The last joint of a finger or thumb is moved by this part, at the end of a chain of air drives on a therapy glove. Air comes in at one end only.

- Inner mount: a socket of 9.7 mm bore, 8 mm deep, which supplies the air.
- Outer mount, over the nail: a socket of the same bore, 4 mm long and open behind. It has no air seal of its own.
- In the half-closed hand the mounts' faces are 43 mm apart along the axis, and at 57° to each other. The joint itself is then bent by 37°.
- Joint range: 0 to 60° on fingers, 0 to 70° on the thumb. Its centre is 20 mm below the axis.
- Air at +150 and -80 kPa. The pull must reach 7.5 N with the joint straight.
- There is room for 18 mm across.
- Both ends are fixed with cement.
- 90,000 a year.

With no seal in the outer mount, the drive has to close itself. Blow moulding can leave the far neck shut, which saves a plug and a leak path. A soft PVC elastomer takes the folding and the cement.

The shut neck is 5.5 mm long, so it stands right through its 4 mm socket and uses the whole seat. The open neck is 7.9 mm long on its longer side. It leans 20° to the knife that trims it.

The necks are hardly blown up, so they keep the parison's section. The folds need 41 mm² of it, which makes a 9.4 mm neck 1.7 mm thick, with an air way of 6 mm. The program draws the necks at only 0.4 mm, which is not a wall to mould to.

Between them, 14 folds share 43 mm, a pitch of 3.1 mm. Straightening the joint takes out 13 mm and leaves 2.1 mm, clear of the 1.6 mm at which folds close. The thumb's full 70° asks for 3.9 mm.

Crests of 16.5 mm and roots of 10 mm give a mean area of 130 mm², which pulls 10.4 N before the folds' spring. The part is blown with its 57° bend, so the half-closed hand leaves it unstressed.

The part in CadQuery (millimetres):

```python
"""Tip bellows."""

import math
import cadquery as cq

CREST_D, ROOT_D = 16.5, 10
CREST_WALL, ROOT_WALL = 0.3, 0.5  # the wall thins as it is blown outward
CREST_R, ROOT_R = 0.75, 0.3  # a fold is hollow out to its crest, and closes to a pitch of 1.6
NECK_D, NECK_LENGTH, NECK_WALL, NECK_LEAN = 9.4, 7.9, 0.4, 20  # NECK_WALL is drawn thin: a moulded neck is 1.7 thick. NECK_LEAN: the most that an open neck leans to its knife
TIP_NECK_LENGTH = 5.5  # the shut neck, which stands through the outer mount's socket
BELLOWS = {"Short bellows": (27, 22, 11), "Knuckle bellows": (33, 13, 11), "Middle bellows": (32, 40, 11),
           "Tip bellows": (43, 57, 14), "Long tip bellows": (49, 62, 16), "Short tip bellows": (33, 50, 12)}
TIPS = ("Tip bellows", "Long tip bellows", "Short tip bellows")


def spot(place, x=0, y=0, z=0):
    return cq.Vector((place * cq.Location((x, y, z))).toTuple()[0])


def along(kind, s):
    """The place s along a bellows' axis from its first fold. The necks run on straight."""
    length, bend, _ = BELLOWS[kind]
    radius, bent = length / math.radians(bend), min(max(s, 0), length)
    return (cq.Location((0, 0, 0), (0, 1, 0), -min(bend / 2, NECK_LEAN))
            * cq.Location((0, 0, -radius), (0, 1, 0), bend * bent / length)
            * cq.Location((s - bent, 0, radius)))


def round_turn(centre, radius, slope, steps):
    """Points (along the axis, radius) round a crest, or round a root if the radius is negative, in steps to the flank on each side."""
    turns = [(math.pi / 2 - slope) * k / steps for k in range(-steps, steps + 1)]
    return [(abs(radius) * math.sin(turn), centre + radius * math.cos(turn)) for turn in turns]


def fold_outline(kind, inside, steps=1):
    """The points round a root and round a crest, on the outer or the inner skin."""
    length, _, folds = BELLOWS[kind]
    half, crest, root = length / folds / 2, CREST_D / 2 - CREST_R, ROOT_D / 2 + ROOT_R
    crest_r, root_r = CREST_R - CREST_WALL * inside, ROOT_R + ROOT_WALL * inside
    slope = math.atan2(half, crest - root) - math.asin((crest_r + root_r) / math.hypot(half, crest - root))
    return round_turn(root, -root_r, slope, steps), round_turn(crest, crest_r, slope, steps)


def round_face(start, middle, end):
    """Half of the ring-shaped face round a crest or a root, about the x axis."""
    return (
        cq.Workplane("XY")
        .moveTo(*start)
        .threePointArc(middle, end)
        .lineTo(end[0], 1)
        .lineTo(start[0], 1)
        .close()
        .revolve(180, (0, 0, 0), (1, 0, 0))
        .faces("%TORUS")
        .val()
    )


def bellows_skin(kind, inside, past):
    """The outer or inner skin of a bellows as a solid, with its open necks longer by past."""
    length, _, folds = BELLOWS[kind]
    wall, outlines = NECK_WALL * inside, fold_outline(kind, inside)
    neck = NECK_D / 2 - wall
    shoulder = [(wall, neck), (wall + ROOT_R, ROOT_D / 2 + ROOT_R)]
    # Each turn of the outline is one ring, or three round a radius, as (place along the axis, shift, radius)
    turns = [[(-NECK_LENGTH - past, 0, neck)], *([(0, x, r)] for x, r in shoulder)]
    turns += [[(length * k / folds / 2, x, r) for x, r in outlines[k % 2]] for k in range(1, 2 * folds)]
    turns += [[(length, -x, r)] for x, r in shoulder[::-1]]
    turns.append([(length + (TIP_NECK_LENGTH - NECK_WALL * inside if kind in TIPS else NECK_LENGTH + past), 0, neck)])
    faces, ends = [], []
    for side in (0, 180):
        rings = []
        for turn in turns:
            place = along(kind, turn[0][0]) * cq.Location((0, 0, 0), (1, 0, 0), side)
            rings.append([cq.Edge.makeThreePointArc(cq.Vector(x, r, 0), cq.Vector(x, 0, r), cq.Vector(x, -r, 0)).moved(place)
                          for _, x, r in turn])
            if len(turn) > 1:
                faces.append(round_face(*((x, r) for _, x, r in turn)).moved(place))
        faces += [cq.Face.makeRuledSurface(a[-1], b[0]) for a, b in zip(rings, rings[1:])]
        ends.append((rings[0][0], rings[-1][0]))
    faces += [cq.Face.makeFromWires(cq.Wire.assembleEdges(halves)) for halves in zip(*ends)]
    return cq.Solid.makeSolid(cq.Shell.makeShell(faces))


kind = "Tip bellows"

ends = [spot(along(kind, s), z=-NECK_D / 2).x for s in (-NECK_LENGTH, BELLOWS[kind][0] + NECK_LENGTH)]
part = (
    cq.Workplane(obj=bellows_skin(kind, False, 3))
    .cut(cq.Workplane(obj=bellows_skin(kind, True, 4)))
    .cut(cq.Workplane("YZ", origin=(ends[0], 0, 0)).rect(80, 80).extrude(-40))
)
if kind not in TIPS:
    part = part.cut(cq.Workplane("YZ", origin=(ends[1], 0, 0)).rect(80, 80).extrude(40))

result = part
```
